This is the outer sleeve of an SC fibre plug, the piece the user holds. It pushes an inner frame into the adapter; when pulled, it must first slide back 2 mm and free the adapter's two hooks, then take the frame along.

Distances run back from its front face; the hooks are at left and right.
- Adapter: section 8.95 x 7.35 mm, key on top 1.7 mm wide and 0.9 mm high. Hook arms need a 4.1 mm channel, their heads 5.5 mm.
- Frame, inserted from behind: 5.8 x 5.5 mm at the front, growing 0.6° a side, 22 mm long, with 1.1 mm bevelled corners. Behind 9.7 mm it is split into a left and a right leg, which the grip must keep from spreading. Ridges 6.8 mm across at 4.4 to 5.4 mm; the hooks sit behind them. Lugs 7.1 mm across and 3.9 mm wide at 7.8 to 10.4 mm.
- A 5.6 mm boot follows, with a step at 29 mm that must stay clear.

Hand force is up to 20 N. 20,000 a year.

Above and below the frame, the front part's walls are only 0.7 to 0.8 mm thick, so I mould the grip in PBT-GF30, with one long core from the rear.

Each side window ends at 10.4 mm, against the back of the frame's lug: that edge pushes the frame in. The front bar ends at 2.4 mm, 2 mm ahead of the ridge, which sets the stroke. Ramps beside the windows rise to 8.2 mm across. Pulled back 2 mm, they lift the hooks above the 6.8 mm ridges.

The frame's lugs must pass the wall behind the windows, which overlaps them by 0.44 mm. Slits 8.1 mm long free a tongue there. The lugs lift it fully already at 11.1 mm, 7.4 mm from its root; at 1 mm thickness it strains 1.5 x 1 x 0.44 / 7.4² = 1.2%, once, at assembly.

The rear part widens to 9.5 x 8.2 mm with six shallow grooves for the fingers, and ends at 25 mm, clear of the boot's step at full stroke.

The model, in CadQuery:

```python
"""SC grip."""

from math import radians, sqrt, tan
import cadquery as cq

DRAFT = 0.6
SLOPE = tan(radians(DRAFT))
PLAY = 0.2
GRIP_W, GRIP_H, GRIP_L, GRIP_CORNER = 8.95, 7.35, 25, 0.6
FINGER_Z, FINGER_W, FINGER_H, GROOVES, GROOVE_Z, GROOVE_PITCH, GROOVE_DEPTH = 14, 9.5, 8.2, 6, 15.5, 1.3, 0.25
KEY_W, KEY_H, KEY_Z, KEY_L = 1.7, 0.9, 5, 7
LATCH_W, RAMP_W = 4.1, 5.5  # room for the adapter's latch arms and for their wider heads
CREST_X, CREST_Z = 4.1, 1.9  # the ramps lift the hooks no further than they need
BAR_X, BAR_BEVEL = 3.75, 0.7  # the front bar is as low as its wall still fills
CHANNEL_X, CHANNEL_Z = 3.7, 13
SLIT_W, SLIT_END = 0.6, 18.5  # glass-filled walls spring over the lugs only as slit tongues
STROKE = 2  # of the grip on the frame
FRAME_W = 5.8
FRAME_H = 5.5
FRAME_CORNER = 1.1
RIDGE_Z, SHOULDER_Z, RIDGE_X, NECK_X = 4.4, 5.4, 3.4, 2.75
LUG_Z = 7.8
LUG_END = 10.4


def octagon(width, height, corner, crown=0):
    """The points of a rectangle with bevelled corners; top and bottom fall away from their middles by `crown`."""
    x, y = width / 2, height / 2
    ridge = [(0, y)] if crown else []
    upper = [(x, y - corner), (x - corner, y - crown), *ridge, (corner - x, y - crown), (-x, y - corner)]
    return upper + [(-u, -v) for u, v in upper]


def both_sides(points, width):
    """A prism across the grip, `width` wide, from a side profile in x and z, together with its mirror image."""
    side = cq.Workplane("XZ").polyline(points).close().extrude(width / 2, both=True)
    return side.mirror("YZ", union=True)


def grip_core():
    """The room in which the frame slides; its corners keep the frame's legs shut, and a channel on each side leads the lugs in."""
    width, height, corner = FRAME_W + PLAY, FRAME_H + PLAY, FRAME_CORNER + PLAY / 2
    spread = GRIP_L * SLOPE  # every wall, bevels included, moves out by this much
    core = (
        cq.Workplane("XY")
        .polyline(octagon(width, height, corner)).close()
        .workplane(offset=GRIP_L)
        .polyline(octagon(width + 2 * spread, height + 2 * spread, corner + (2 - sqrt(2)) * spread)).close()
        .loft(ruled=True)
    )
    channel = both_sides(
        [(0, LUG_END), (FRAME_W / 2, LUG_END), (CHANNEL_X, CHANNEL_Z),
         (CHANNEL_X + (GRIP_L - CHANNEL_Z) * SLOPE, GRIP_L), (0, GRIP_L)],
        LATCH_W,
    )
    return core.union(channel)


x, crown, bar_end = GRIP_W / 2, GRIP_W / 2 * SLOPE, RIDGE_Z - STROKE
grip = (
    cq.Workplane("XY")
    .polyline(octagon(GRIP_W, GRIP_H, GRIP_CORNER, crown)).close()
    .workplane(offset=FINGER_Z - 1)
    .polyline(octagon(GRIP_W, GRIP_H, GRIP_CORNER, crown)).close()
    .workplane(offset=1)
    .polyline(octagon(FINGER_W, FINGER_H, GRIP_CORNER, crown)).close()
    .workplane(offset=GRIP_L - FINGER_Z)
    .polyline(octagon(FINGER_W, FINGER_H, GRIP_CORNER, crown)).close()
    .loft(ruled=True)
)

# Finger grooves on all four sides
groove = (
    cq.Workplane("XY")
    .circle(GRIP_W)
    .polyline(octagon(FINGER_W - 2 * GROOVE_DEPTH, FINGER_H - 2 * GROOVE_DEPTH, GRIP_CORNER - GROOVE_DEPTH, crown)).close()
    .extrude(GROOVE_PITCH / 2)
)
for k in range(GROOVES):
    grip = grip.cut(groove.translate((0, 0, GROOVE_Z + k * GROOVE_PITCH)))

key = (
    cq.Workplane("XZ")
    .center(0, KEY_Z + KEY_L / 2)
    .slot2D(KEY_L, KEY_W, 90)
    .extrude(-GRIP_H / 2 - KEY_H)
)
grip = grip.union(key).cut(grip_core())

# Ramps lift the adapter's hooks, on the way in and when the grip is pulled
grip = grip.cut(both_sides(
    [(RIDGE_X, 0), (x, 0), (x, LUG_Z), (NECK_X, LUG_Z), (NECK_X, SHOULDER_Z),
     (CREST_X, SHOULDER_Z - STROKE), (CREST_X, CREST_Z)],
    RAMP_W,
))

# Windows for the frame's ridge and lug, behind a low front bar whose bevel lets the hooks pass
grip = grip.cut(both_sides(
    [(BAR_X, 0), (x, 0), (x, LUG_END), (NECK_X, LUG_END), (NECK_X, bar_end),
     (RIDGE_X, bar_end), (BAR_X, bar_end - BAR_BEVEL)],
    LATCH_W,
))

# Slits free the tongues that spring over the lugs
slit_y = (LATCH_W - SLIT_W) / 2
slits = (
    cq.Workplane("XY", origin=(0, 0, LUG_END))
    .pushPoints([(0, -slit_y), (0, slit_y)])
    .rect(FINGER_W, SLIT_W)
    .extrude(SLIT_END - LUG_END)
)

result = grip.cut(slits)
```
